Design the first compound gear of a servo's reduction. It spins freely on a fixed steel pin of 1.5 mm, at up to 2,260 rpm, and rests on a 3.6 mm boss at height 0; the next gear on the pin rests on top of it at 3.4 mm. A nine-tooth brass pinion (module 0.3, 20°, shift +0.4) drives it from an axis 9.0 mm away, with teeth from -0.4 to 1.5 mm. On that same axis, a wheel of 49 teeth (module 0.3, 25°, shift -0.3) lies between 1.25 and 2.95 mm and is driven by this gear. The centres to the brass pinion may scatter by 0.09 mm either way. At stall 2.6 mN m comes in and 13 mN m goes out. It is greased, works from -20 to +60 °C, and 100,000 are needed yearly.

The two axes are 9.0 mm apart at module 0.3, so both meshes add up to 60 teeth: a wheel of 51 and a pinion of 11. The driven wheel overlaps mine from 1.25 mm up, so my wheel is a thin disc, 0.8 mm, which leaves 0.45 mm between them. With 1.9 N on its teeth that is enough. The pinion fills the rest, up to 3.4 mm.

Acetal suits a fast gear on a steel pin, and moulding makes both sets of teeth in one half of the tool, so they share an axis with the bore. The bore is 1.53 mm. Between it and the pinion's roots 0.6 mm remains, to carry 13 / 1.65 = 8 N a tooth.

Because the centres scatter, the wheel's teeth are thinned by 0.08 mm, about twice what a mesh this fine would otherwise get.

The model, in FreeCAD:

```python
"""First gear. The thin wheel lies under the pinion, on the pin's boss at height 0."""

import FreeCAD as App
import Part
from FreeCAD import Vector
from math import acos, cos, pi, radians, sin, tan

lead_in = 0.3
mesh_1 = (0.3, 9, 51, 0.4, 20, 1.0, 0.08)  # the finest hob is module 0.3, so not 10:62 of module 0.25
mesh_2 = (0.3, 11, 49, 0.3, 25, 1.0, 0.04)  # 8 N, 30 / 34 MPa; acetal yields at 65
root_height = 0.45  # of the teeth's round roots, in widths of the tooth gap at its narrowest
gear_gap = 0.45  # between wheels that overlap
pin_d = 1.5
gear_play = 0.03
first_face = 0.8
second_face = 1.7
first_z = 23.5
second_z = first_z + first_face + gear_gap
third_z = second_z + second_face + gear_gap
first_h = third_z - first_z


def polar(r, angle):
    return Vector(r * cos(angle), r * sin(angle), 0)


def gear_sketch(z, module, teeth, shift, pressure_angle, addendum, thinning, meshes_at=0):
    """Involute spur teeth with round roots, tangent to the flanks. A tooth points along +x, or, with meshes_at=180, a gap along -x."""
    alpha = radians(pressure_angle)
    pitch_r = module * teeth / 2
    base_r, tip_r, root_r = pitch_r * cos(alpha), pitch_r + module * (addendum + shift), pitch_r - module * (1.25 - shift)
    half_tooth = (pi / 2 + 2 * shift * tan(alpha) - thinning / module) / teeth + tan(alpha) - alpha
    low_r = max(base_r, root_r)
    gap = 2 * low_r * (pi / teeth - half_tooth + tan(acos(base_r / low_r)) - acos(base_r / low_r))
    foot_r = root_r + root_height * gap
    start_r = max(base_r, foot_r)
    radii = [start_r + (tip_r - start_r) * (k / 4) ** 1.5 for k in range(5)]
    flank = [(r, half_tooth - tan(acos(base_r / r)) + acos(base_r / r)) for r in radii]
    if start_r - foot_r > module / 20:
        flank = [(foot_r, flank[0][1])] + flank
    step = 2 * pi / teeth
    mid = pi + step / 2 if meshes_at else 0
    rising = [polar(r, mid - half) for r, half in flank]
    falling = [polar(r, mid + half) for r, half in reversed(flank)]

    front_curve = Part.BSplineCurve()
    front_curve.interpolate(rising)
    back_curve = Part.BSplineCurve()
    back_curve.interpolate(falling)
    back = back_curve.toShape()

    # the root arc's middle lies halfway between the directions of tangent and chord
    root_start, root_end = falling[-1], polar(flank[0][0], mid + step - flank[0][1])
    tangent = back.tangentAt(back.LastParameter)
    chord = root_end - root_start
    along = chord / chord.Length
    root_mid = root_start + (tangent + along) * (chord.Length / 2 / (1 + tangent.dot(along)))

    tooth = [
        front_curve.toShape(),
        Part.LineSegment(rising[-1], falling[0]).toShape(),
        back,
        Part.Arc(root_start, root_mid, root_end).toShape(),
    ]
    outline = Part.Wire([edge.rotated(Vector(0, 0, 0), Vector(0, 0, 1), k * 360 / teeth) for k in range(teeth) for edge in tooth])
    return Part.Face(outline).translated(Vector(0, 0, z))


def pinion_sketch(z, mesh, meshes_at=0):
    module, teeth, _, shift, pressure_angle, addendum, _ = mesh
    return gear_sketch(z, module, teeth, shift, pressure_angle, addendum, 0, meshes_at)


def wheel_sketch(z, mesh, meshes_at=0):
    module, _, teeth, shift, pressure_angle, _, backlash = mesh
    return gear_sketch(z, module, teeth, -shift, pressure_angle, 1, backlash, meshes_at)


wheel = wheel_sketch(0, mesh_1).extrude(Vector(0, 0, first_face))
pinion = pinion_sketch(first_face, mesh_2).extrude(Vector(0, 0, first_h - first_face))
gear = wheel.fuse(pinion)

hole = Part.makeCylinder((pin_d + gear_play) / 2, first_h)
sink_r = (pin_d + gear_play + lead_in) / 2
sink = Part.makeCone(sink_r, 0, sink_r / tan(radians(50 / 2)), Vector(0, 0, first_h), Vector(0, 0, -1))

result = gear.cut(hole).cut(sink)
Part.show(result)
```
